A flat two-legged brace steadies the shoulder of a robot arm against a vertical 12 mm mounting plate, and this piece ties one leg to that plate. Take as datum the midpoint between two horizontal M8 screws, 45 mm apart on a level line, which run through the plate into nuts behind it. The leg, 10 mm thick and 24 mm wide with a round end, lies level with its underside 11.5 mm above the datum; its M8 screw comes from above, midway between the other two and 16 mm in front of the plate. The brace passes up to 3 kN into or out of the plate. Indoor use; 4 are needed a year.

The piece turns a level joint into an upright one, so a plain block does it, milled from two sides out of 7075 aluminium. It is 66 mm wide, 32 deep and 22 high. The depth puts the leg's screw in the middle, and carries the leg's whole 24 mm width.

The two plate screws run through the depth, with heads sunk 9 mm in 14 mm counterbores. That leaves 23 mm of metal under each head, and at least 3.5 mm above and below the counterbore. The leg's thread is M8, right through the 22 mm height. It stands behind the counterbores, between the plate screws' 9 mm holes, with 14 mm of metal on either side, so no hole meets another.

At 3 kN the upright screw sees 3,000 / 36.6 = 82 MPa in shear, even without friction. The leg pulls 11.5 mm above the plate screws and so tilts the block, which gives each of them up to about 3 kN. The four edges that run out from the plate are rounded by 3 mm.

CAD program (FreeCAD, mm):

```python
"""Bipod foot. z is the way out of the mounting plate; the bipod lies on the +y side."""

import math
import FreeCAD as App
import Part
from FreeCAD import Vector

CLEAR = {3: 3.4, 4: 4.5, 5: 5.5, 6: 6.6, 8: 9, 10: 11, 12: 13.5}
COUNTERBORE = {4: 8, 5: 10, 6: 11, 8: 14, 10: 18}
PROFILE = 90
SLOT_PITCH = 45
POST = 1170
CASTER_H, CASTER_PLATE = 106, 14
POST_FOOT = CASTER_H + CASTER_PLATE + PROFILE
STAND_TOP = POST_FOOT + POST
RAIL_Z = (POST_FOOT + PROFILE / 2, 742, STAND_TOP - PROFILE / 2)
BIPOD_X = 80
BIPOD_Z = 1324
FOOT_W, FOOT_D, FOOT_H = 66, 32, 22
DOWN = Vector(0, 0, -1)


def polar(r, angle):
    return r * math.cos(math.radians(angle)), r * math.sin(math.radians(angle))


def circle_of(pcd, count, start=0):
    return [polar(pcd / 2, start + 360 * k / count) for k in range(count)]


def on_top(points, z):
    """Places on a face that looks up."""
    return [Vector(x, y, z) for x, y in points]


def drill(shape, places, d, depth, way=DOWN):
    return shape.cut([Part.makeCylinder(d / 2, depth, p, way) for p in places])


def counterbore(shape, places, d, sunk, depth):
    shape = drill(shape, places, CLEAR[d], depth)
    return drill(shape, places, COUNTERBORE[d], sunk)


FOOT_SCREWS = [(s * BIPOD_X + k * SLOT_PITCH / 2, RAIL_Z[2] - SLOT_PITCH / 2) for s in (-1, 1) for k in (-1, 1)]
FOOT_SUNK = 9

foot_top = BIPOD_Z - FOOT_SCREWS[0][1]
foot = Part.makeBox(FOOT_W, FOOT_H, FOOT_D, Vector(-FOOT_W / 2, foot_top - FOOT_H, 0))
foot = foot.makeFillet(3, [e for e in foot.Edges if e.BoundBox.ZLength > FOOT_D / 2])
foot = counterbore(foot, on_top(circle_of(SLOT_PITCH, 2), FOOT_D), 8, FOOT_SUNK, FOOT_D)
foot = drill(foot, [Vector(0, foot_top, FOOT_D / 2)], 8, FOOT_H, Vector(0, -1, 0))

result = foot
Part.show(result)
```
